- Drives two rail wheels of a cart; turns at 21 rpm. One per cart, 20 a year.
- Datum: the axle's middle; x along it.
- Wheels: bore 70, 100 wide, inner faces at x = ±310, pressed on. Rails push up 20 kN at each, between x = 355 and 385, and up to 2 kN inward, 150 mm below the axis.
- Gearbox on one side: hollow shaft, bore 75, from x = 150 to 309.5; it must slide on. 445 N m rated, 800 peak.
- Wheels and gearbox have keyways for keys 20 × 12 × 80.
- Shaft seals for 68 mm, at x = ±432 to 442.
- Bearings: bore 60, from x = ±452 to 480, each held by an M60 × 2 lock nut 11 mm thick.
- Room: closed covers at x = ±500.
- Dusty hall, greased bearings.

Everything must slide on from the ends, so each diameter outward is smaller than the last: 80 in the middle, 75 for the gearbox, 70 for the wheels, 68 under the seals, 60 for the bearings. The steps locate the parts. The gearbox sits between its shoulder at 150 and the wheel at 310, with 0.5 mm of play.

With the rail at its innermost, bending is 20 kN × (466 − 355) mm = 2.2 kN m. The inward push adds 2 kN × 0.15 m = 0.3. The keyway leaves a 62.5 mm circle in the wheel seat: about 105 MPa, which C45 carries without heat treatment.

At 800 N m the gearbox key is pushed with 21 kN. Over 60 × 4.5 mm that is 79 MPa.

The axle is turned from bar in two set-ups, three keyways are milled, and the seats are ground between centres. The wheel seats are 0.06 mm over size for the press fit, the gearbox seat 0.04 under. A relief groove lets the lock nut run fully home. The length is 986 mm, 7 clear of each cover.

The model, in CadQuery:

```python
"""Driven axle, built along z, which is the brief's x."""

import cadquery as cq

WHEEL_X = 310
WHEEL_W = 100
AXLE_D, WHEEL_BORE, GEAR_BORE, SEAL_BORE = 80, 70, 75, 68
BEARING_BORE = 60
BEARING_W = 28
BEARING_X = 452
PRESS = 0.06
BEARING_PRESS = 0.02
SLIDE_FIT = 0.04
AXLE_END = 493
AXLE_RELIEF_D = 57
AXLE_RELIEF_W = 4
KEY_B = 20
KEY_H = 12
KEY_L = 80
KEY_SHAFT_DEEP = 7.5
GEAR_SEAT_X = 150
SIDES = (-1, 1)


def turned(points):
    """A round piece about z, from half its section as (radius, z)."""
    return cq.Workplane("XZ").polyline(points).close().revolve(360, (0, 0), (0, 1))


def axle_end(gearbox):
    """One end's outline as (radius, distance from the middle), from the middle outward."""
    wheel, seal, bearing, thread = (WHEEL_BORE + PRESS) / 2, SEAL_BORE / 2, (BEARING_BORE + BEARING_PRESS) / 2, BEARING_BORE / 2
    relief, land = BEARING_X + BEARING_W - 1, WHEEL_X + WHEEL_W + 2
    gear = (GEAR_BORE - SLIDE_FIT) / 2
    start = [(AXLE_D / 2, GEAR_SEAT_X), (gear, GEAR_SEAT_X), (gear, WHEEL_X - 0.5), (gear - 0.5, WHEEL_X)] if gearbox else [(AXLE_D / 2, WHEEL_X)]
    return [*start, (wheel, WHEEL_X), (wheel, land - 2), (seal, land + 2), (seal, BEARING_X - 3), (seal - 1, BEARING_X), (bearing, BEARING_X), (bearing, relief),
            (AXLE_RELIEF_D / 2, relief), (AXLE_RELIEF_D / 2, relief + AXLE_RELIEF_W), (thread, relief + AXLE_RELIEF_W), (thread, AXLE_END - 1.5), (thread - 1.5, AXLE_END)]


def axle_keys(gearbox):
    """Middle of each keyway and the radius there."""
    return [(s * (WHEEL_X + WHEEL_W / 2), WHEEL_BORE / 2) for s in SIDES] + [((GEAR_SEAT_X + WHEEL_X) / 2, GEAR_BORE / 2)] * gearbox


gearbox = True

shaft = turned([(0, -AXLE_END), *[(r, -z) for r, z in axle_end(False)[::-1]], *axle_end(gearbox), (0, AXLE_END)])
for z, r in axle_keys(gearbox):
    keyway = (
        cq.Workplane("YZ", origin=(r - KEY_SHAFT_DEEP, 0, z))
        .slot2D(KEY_L, KEY_B, 90)
        .extrude(KEY_H)
    )
    shaft = shaft.cut(keyway)

result = shaft
```
